This shaft joins rotor and propeller of a flooded motor and runs in water-lubricated bushes at 5,600 rpm. Count z downward along it. The bushes have 3.02 mm bores, and their outer faces lie at z = -0.75 and 18.25. Above them sits the rotor's end plate, from z = -0.95 to -5.95, with a 3 mm bore and, in its lower face, a recess 4.1 mm wide and 1.2 mm deep. A propeller 9 mm long with a 3.1 mm bore stands on the plate, which drives it by a pin; a 0.5 mm washer and a 4 mm high M3 lock nut hold it. Below, a 0.5 mm washer and a 0.6 mm clip must limit the float to 0.2 mm at each end. A film closes the room at z = 21.5. Thrust is 3.5 N. Sea water; 6,000 a year for 3,000 drones.

The rotor must be pressed on to an exact height, because that sets the float. But the seat, 3.03 mm, is thicker than the 2.96 mm journal, so there is no natural shoulder toward the bushes. I leave a collar of 3.9 mm, 1 mm long, which stops against the floor of the plate's recess and stays 0.2 mm inside it, clear of the bush.

The seat is knurled, to hold in the plate. The plate passes over the M3 thread and the plain part first, and meets resistance only at the seat.

At the other end a groove 2.3 mm across, just past z = 18.95, takes the clip. With its washer it leaves 0.2 mm to the lower bush. The shaft ends at 20.55, nearly 1 mm short of the film, and at the top 1 mm beyond the nut.

316 resists sea water without a coat that would wear. The whole shaft is turned from 4 mm drawn bar. The seat is then knurled to 3.03 mm over its crests, and only the journals are ground, since the bushes need a smooth surface.

CAD program (build123d, mm):

```python
"""Lift shaft. Knurled where the bell, the rotor's end plate, is pressed on, with retaining compound that keeps the water out. Collar and clip groove set the end float."""

from build123d import *

PRESS, RUN = 0.03, 0.04  # on diameter
LIFT_PROP = dict(d=37, hub=12, high=9, pitch=24, chord=12)
STERN_END_Y = 408
REAR = dict(shaft=4, seat=3, bush=(5.5, 9.5, 0.75, 6), tube=8, stator=(22, 13), ring=(28, 26, 18.3), clip=(3.2, 7), washer=(4.3, 9, 0.8))
LIFT = dict(shaft=3, seat=3, bush=(4.5, 7.5, 0.75, 5), tube=6, stator=(14, 8), ring=(18.5, 17, 13.5), clip=(2.3, 6), washer=(3.2, 7, 0.5))
REAR_Y = 338
END_FLOAT = 0.2
CLIP_T = 0.6
BELL_PLATE = 2.5
BELL_HUB = 1.5
STOP_D = 3.9
STOP_T = 1
STOP_BORE = (4.1, 1.2)
LIFT_Z = -1.5
LIFT_SEAT_Z = -18
CUT = Mode.SUBTRACT


def half(*corners):
    """A half section in the XZ plane from corners (diameter, z) or (diameter, z, chamfer)."""
    plain, points = [Vector(c[0] / 2, c[1]) for c in corners], []
    for k, (corner, p) in enumerate(zip(corners, plain)):
        points += [p + (q - p).normalized() * corner[2] for q in (plain[k - 1], plain[(k + 1) % len(plain)])] if len(corner) > 2 else [p]
    return Plane.XZ * Face(Wire.make_polygon(points))


def groove(d0, d1, z, width):
    """Cuts a ring between two diameters, centred on z."""
    revolve(half((d0, z - width / 2), (d1, z - width / 2), (d1, z + width / 2), (d0, z + width / 2)), Axis.Z, mode=CUT)


STERN_L = STERN_END_Y - REAR_Y
BASE_Z = LIFT_Z - LIFT_SEAT_Z  # the underside of the motor's base, which holds both bushes
PILOT_H = 1


def bell_face(motor):
    """Where the bell's hub runs on the bush."""
    return -motor["bush"][2] - END_FLOAT


def clip_z(motor):
    return (STERN_L if motor is REAR else BASE_Z + PILOT_H) + motor["bush"][2] + END_FLOAT + motor["washer"][2]


BELL_TOP = BELL_HUB + BELL_PLATE + 1
NUT_ROOM = 5.5
LIFT_SHAFT_ENDS = (bell_face(LIFT) - BELL_TOP - LIFT_PROP["high"] - NUT_ROOM, clip_z(LIFT) + CLIP_T + 1)
THREAD_L = 7  # M3
STOP_Z = bell_face(LIFT) - STOP_BORE[1]  # where the lift shaft's collar meets the bell

(z0, z1), d, seat, top = LIFT_SHAFT_ENDS, LIFT["shaft"], LIFT["seat"] + PRESS, bell_face(LIFT) - BELL_TOP
with BuildPart() as part:
    revolve(half((0, z0), (3, z0, 0.4), (3, z0 + THREAD_L), (d - RUN, z0 + THREAD_L), (d - RUN, top), (seat, top), (seat, STOP_Z),
                 (STOP_D, STOP_Z), (STOP_D, STOP_Z + STOP_T), (d - RUN, STOP_Z + STOP_T), (d - RUN, z1, 0.2), (0, z1)), Axis.Z)
    groove(LIFT["clip"][0], 6, clip_z(LIFT) + CLIP_T / 2, CLIP_T + 0.05)

result = part.part
```
